- The platform of a scissor lift stage: 220 x 140 mm, carrying 10 kg at its centre. 120 a year, for indoor laboratories.
- Users fix equipment from above with M6 screws of any length, on multiples of a 25 mm bench grid, and small items with M4.
- Datum: centre of the underside, x lengthwise. Moving sliders pass 2 mm below it, and the ends of the scissor arms 1 mm.
- Four pivot lugs hang at x ±90, y ±54.5. Their feet are 40 x 10 and seat 6 mm inside the underside. Each has two M4 x 8 screws from above at ±13 in x, and a 3 mm dowel at its middle.
- Two rod supports, 56 wide, reach from x ±82 to the plate's ends and seat 2 mm inside the underside. M5 screws hold them from above at x ±100, y ±15.
- No screw head may stand above the platform.

Stiffness and thread depth set the thickness. As a plain 12 mm plate of 6061 on lugs 180 mm apart, it bends 98 × 180³ / (48 × 69,000 × 20,160) = 0.009 mm under the payload. That is ample, and 12 mm also leaves room for useful blind threads.

With sliders only 2 mm below and arms 1 mm, a through hole would let a long screw hit them. So every user's thread is blind: M6 tapped 8.5 mm and drilled 10, M4 tapped 7 mm and drilled 8.2. A screw that is too long bottoms in the plate.

There are nineteen M6 holes, nine of them on a 50 mm grid, and twelve M4 holes between them.

The underside is milled with four open-ended slots, 6 mm deep, and two pockets, 2 mm deep. Counterbores from above sink the M4 heads 4.1 mm and the M5 heads 5.7 mm, so the working face stays clear.

CAD program (CadQuery, mm):

```python
"""Top plate."""

import math
import cadquery as cq

OUTER_X = 90  # the fixed pivots
LEAD_IN = 0.3
EDGE = 0.5
PLATE_L, PLATE_W, PLATE_T, PLATE_R = 220, 140, 12, 2
GRID = 50  # two pitches of a 25 mm optical breadboard
END_HOLE = (95, 32.5)
TOP_M6 = [(0, 0), (0, GRID), (GRID, 0), (GRID, GRID), (32, 32), (75, 0), END_HOLE]  # one quarter of the pattern
TOP_M4 = [(17.5, 17.5), (GRID, 17.5), (86, 13)]
CLEAR = {2.5: 2.9, 3: 3.4, 4: 4.5, 5: 5.5, 6: 6.6}  # ISO 273 medium
CBORE = {2.5: 5, 4: 8, 5: 11, 6: 11}
PITCH = {2.5: 0.45, 3: 0.5, 4: 0.7, 5: 0.8, 6: 1, 8: 1, 12: 1}
TOP_DEPTHS = {6: (8.5, 10), 4: (7, 8.2)}  # tapped and drilled; blind, so that no user's screw reaches a slider or arm
LUG_SINK = 4.1
SUPPORT_SINK = 5.7
SLOT_DEPTH, SLOT_PLAY = 6, 0.06
POCKET_DEPTH, POCKET_R = 2, 2.8  # a rod support is let into its plate, and stops on the pocket's inner wall
ARM_T = 10
WASHER_T = 0.5
INNER_Y = 39  # inner face of the inner layer of arms
OUTER_Y = INNER_Y + ARM_T + WASHER_T  # inner face of the outer layer of arms, in which the lugs stand
LUG_SCREW = 13
LUG_FOOT = PLATE_L - 2 * OUTER_X
DOWEL_D = 3
DOWEL_L = 8
DOWEL_IN = 4.5
DOWEL_PLAY = 0.01
DOWEL_OUT = DOWEL_L - DOWEL_IN
DOWEL_HOLE = DOWEL_OUT + 0.5
DOWEL_DRILL, DOWEL_AIR = 2.8, 0.6  # the drilled hole runs on beyond the reamer
SUPPORT_X = 91
SUPPORT_W = 56
SUPPORT_T = 9
FOOT_L = PLATE_L / 2 - SUPPORT_X
SUPPORT_SCREW = (100, 15)


def quarters(points):
    """The points mirrored about both centre lines."""
    return sorted({(a * x + 0.0, b * y + 0.0) for x, y in points for a in (1, -1) for b in (1, -1)})


TOP_LUG_Y = OUTER_Y + ARM_T / 2


def lug_screws(lug_y):
    return quarters([(OUTER_X + k * LUG_SCREW, lug_y) for k in (-1, 1)])


def turned(profile):
    """A solid of revolution about z from (radius, z) corners."""
    return cq.Workplane("XZ").polyline(profile).close().revolve(360, (0, 0, 0), (0, 1, 0))


def blind_thread(size, tapped, drilled):
    """Cutter for a blind tapped hole that runs down from z = 0."""
    r = (size - PITCH[size]) / 2
    return turned([(0, 0), (size / 2, 0), (size / 2, -tapped), (r, -tapped), (r, -drilled), (0, -drilled - r * math.tan(math.radians(20)))])


def dowel_hole(d, depth):
    """Cutter for a blind reamed hole that runs down from z = 0."""
    return turned([(0, 0), (d / 2 + LEAD_IN, 0), (d / 2, -LEAD_IN), (d / 2, -depth), (DOWEL_DRILL / 2, -depth), (DOWEL_DRILL / 2, -depth - DOWEL_AIR), (0, -depth - DOWEL_AIR)])


def recess(outline, depth):
    """Cutter for a pocket that runs down from z = 0, with a lead-in round its rim."""
    # the rim stands proud of z = 0 by LEAD_IN
    rim = outline(LEAD_IN).extrude(-2 * LEAD_IN).faces("<Z").edges().chamfer(LEAD_IN).translate((0, 0, LEAD_IN))
    return outline().extrude(-depth).union(rim)


def slot_outline(margin=0):
    """A lug's slot, about its mouth in the plate's end."""
    width = ARM_T + SLOT_PLAY + 2 * margin
    return cq.Workplane("XY").slot2D(2 * LUG_FOOT + width, width)


def pocket_outline(margin=0):
    """A rod support's pocket, about its mouth in the plate's end."""
    outline = (
        cq.Sketch()
        .rect(2 * (FOOT_L + SUPPORT_T + margin), SUPPORT_W + SLOT_PLAY + 2 * margin)
        .vertices()
        .fillet(POCKET_R + margin)
    )
    return cq.Workplane("XY").placeSketch(outline)


def placed(cutter, points, z=0):
    """Copies of a cutter at the points, at height z."""
    shape = cutter.val()
    return cq.Workplane("XY", origin=(0, 0, z)).pushPoints(points).eachpoint(lambda loc: shape.moved(loc), True)


def plate(lug_y):
    """The plate without its users' threads, upside down: the working face lies on z = 0 and the underside on z = PLATE_T, so the lugs' slots and the supports' pockets open upward."""
    body = (
        cq.Workplane("XY")
        .box(PLATE_L, PLATE_W, PLATE_T, centered=(True, True, False))
        .edges("|Z")
        .fillet(PLATE_R)
        .faces("|Z")
        .edges()
        .chamfer(EDGE)
    )
    for outline, y, depth in ((slot_outline, lug_y, SLOT_DEPTH), (pocket_outline, 0, POCKET_DEPTH)):
        body = body.cut(placed(recess(outline, depth), quarters([(PLATE_L / 2, y)]), PLATE_T))
    dowel = dowel_hole(DOWEL_D + DOWEL_PLAY, DOWEL_HOLE)
    body = body.cut(placed(dowel, quarters([(OUTER_X, lug_y)]), PLATE_T - SLOT_DEPTH))
    for points, size, sink in ((lug_screws(lug_y), 4, LUG_SINK), (quarters([SUPPORT_SCREW]), 5, SUPPORT_SINK)):
        body = (
            body.faces("<Z")
            .workplane(origin=(0, 0, 0))
            .pushPoints(points)
            .cboreHole(CLEAR[size], CBORE[size], sink)
        )
    return body


body = plate(TOP_LUG_Y)
for points, size in ((TOP_M6, 6), (TOP_M4, 4)):
    thread = blind_thread(size, *TOP_DEPTHS[size]).rotate((0, 0, 0), (1, 0, 0), 180)
    body = body.cut(placed(thread, quarters(points)))

result = body
```
